Two robot eyes look up and down together on one shaft, driven by a belt between them. Positions are counted from the shaft's middle.

- Ball bearings, 4 mm bore and 4 mm wide, sit from 5.5 to 9.5 mm on each side. The left one locates the shaft; in the right one it must be free to slide.
- An eye arm, 4 mm thick with a 4.02 mm bore, sits from 10 to 14 mm on each side. A cap 3.8 mm wide clamps it, pressing 1.6 mm from the axis.
- A belt pulley, 8 mm long, is centred on the shaft. Its M2 set screw is 0.25 mm left of the middle.
- The torque is 0.186 N m, over ±42°.
- Both eyes must point at the same height.
- Four a year.

The arms end 14 mm out, so the shaft is 28 mm long. At 3.99 mm diameter it slides through the right bearing and through everything else that goes on from the ends.

The arms and the pulley must not slip, and the eyes must agree. All three therefore seat on flats in one plane, 1.6 mm from the axis. The end flats are 4.4 mm long and start 0.1 mm outside the bearings, which keep a full round seat. The middle flat is 5 mm long, under the set screw.

Stress doesn't decide the steel: 0.186 N m twists the flatted section with about 20 MPa. Wear does, since a set screw and clamp caps press on it and a bearing ring slides along it. So I use 420 stainless, turned to length, hardened and ground. Chamfers of 0.3 mm lead the bearings on.

The part in build123d (millimetres):

```python
"""Tilt shaft."""

from build123d import *

LEAD_IN = 0.3
JOURNAL_PLAY = 0.01
BELT_PLAY = 0.5
PAN_BELT = dict(teeth=16, width=3, centres=30, flange=12)
FLANGE_T, PULLEY_BOSS = 0.5, 0.5
TILT_SHAFT_D = 4
TILT_SHAFT_FLAT = 1.6
WEB_X = 10
WEB_T = 4
ARM_FLAT_L = 4.4


def pulley_middle(belt):
    """From a pulley's flanged end to the middle of its belt."""
    return PULLEY_BOSS + FLANGE_T + (belt["width"] + BELT_PLAY) / 2


def pulley_length(belt):
    return 2 * pulley_middle(belt) - FLANGE_T


PULLEY_L = pulley_length(PAN_BELT)


def block(xs, ys, zs, mode=Mode.ADD):
    with Locations((sum(xs) / 2, sum(ys) / 2, sum(zs) / 2)):
        Box(abs(xs[1] - xs[0]), abs(ys[1] - ys[0]), abs(zs[1] - zs[0]), mode=mode)


def disc(d, z0, z1, mode=Mode.ADD):
    with Locations((0, 0, (z0 + z1) / 2)):
        Cylinder(d / 2, abs(z1 - z0), mode=mode)


half = WEB_X + WEB_T
with BuildPart() as part:
    disc(TILT_SHAFT_D - JOURNAL_PLAY, -half, half)
    chamfer(part.edges().filter_by(GeomType.CIRCLE), LEAD_IN)
    for flat in ((-half, ARM_FLAT_L - half), (-PULLEY_L / 2, PULLEY_L / 2), (half - ARM_FLAT_L, half)):
        block((-TILT_SHAFT_D, TILT_SHAFT_D), (TILT_SHAFT_FLAT, TILT_SHAFT_D), flat, Mode.SUBTRACT)

result = part.part
```
